A garden cart needs quiet, grippy treads on its plastic wheels. The hub is polypropylene. Its rim is 139 mm in diameter at the middle, falls to 138.4 mm at both edges, and is 33 mm wide. The finished wheel must be 150 mm in diameter, because that sets the axle's height.

On the outboard side a cap, 135 mm in diameter, sits against the end of the rim and must go in and out freely. Each wheel carries 125 N over lawn, gravel and paving, and is pushed sideways when the cart turns on the spot. The tread must not creep round the rim or walk off it. Expect sun, wet soil and storage down to -20 °C. Quantity: 40,000 a year.

Creep and sideways push rule out a loose ring, so the tyre is TPE moulded straight over the hub. It is 38 mm wide on a 33 mm rim. The extra 2.5 mm on each side folds down over the rim's ends to a radius of 67.8 mm, about 1.4 mm below the rim's edge, and locks the tyre sideways. The same radius leaves the cap 0.3 mm of clearance all round.

The tread is 5.5 mm thick over the middle of the rim. Five grooves run round it, 2 mm deep at 5.2 mm pitch, with 3.5 mm of rubber left under them. They would lock the tyre in a mould that opens along the axle, so the tread is formed by slides that draw outward, and the grooves' flanks slope 15 degrees to release. The shoulders are rounded to 3 mm.

The model, in FreeCAD:

```python
"""Tyre."""

import FreeCAD as App
import Part
from FreeCAD import Vector
from math import radians, tan

WHEEL_D = 150
WHEEL_W = 38
TREAD_T, SHOULDER_R, GROOVES, GROOVE_PITCH, GROOVE_W, GROOVE_DEPTH = 5.5, 3, 5, 5.2, 2.4, 2
HUB_R, HUB_W = WHEEL_D / 2 - TREAD_T, 33
CAP_R = 67.5
CAP_PLAY = 0.3
DRAFT = 1


def slope(angle):
    return tan(radians(angle))


def revolve_profile(points):
    outline = [Vector(r, 0, z) for r, z in points]
    face = Part.Face(Part.makePolygon(outline + outline[:1]))
    return face.revolve(Vector(0, 0, 0), Vector(0, 0, 1), 360)


def make_hub():
    half = HUB_W / 2
    lean = half * slope(DRAFT)
    return revolve_profile(
        [(0, -half), (HUB_R - lean, -half), (HUB_R, 0), (HUB_R - lean, half), (0, half)]
    )


base = Vector(0, 0, -WHEEL_W / 2)
tyre = Part.makeCylinder(WHEEL_D / 2, WHEEL_W, base).cut(
    Part.makeCylinder(CAP_R + CAP_PLAY, WHEEL_W, base)
)
shoulders = [
    e for e in tyre.Edges
    if isinstance(e.Curve, Part.Circle) and abs(e.Curve.Radius - WHEEL_D / 2) < 1e-6
]
tyre = tyre.makeFillet(SHOULDER_R, shoulders)

top = GROOVE_W / 2
bottom = top - GROOVE_DEPTH / slope(75)
for i in range(GROOVES):
    z = (i - (GROOVES - 1) / 2) * GROOVE_PITCH
    groove = revolve_profile([
        (WHEEL_D / 2, z - top),
        (WHEEL_D / 2, z + top),
        (WHEEL_D / 2 - GROOVE_DEPTH, z + bottom),
        (WHEEL_D / 2 - GROOVE_DEPTH, z - bottom),
    ])
    tyre = tyre.cut(groove)

result = tyre.cut(make_hub())
Part.show(result)
```
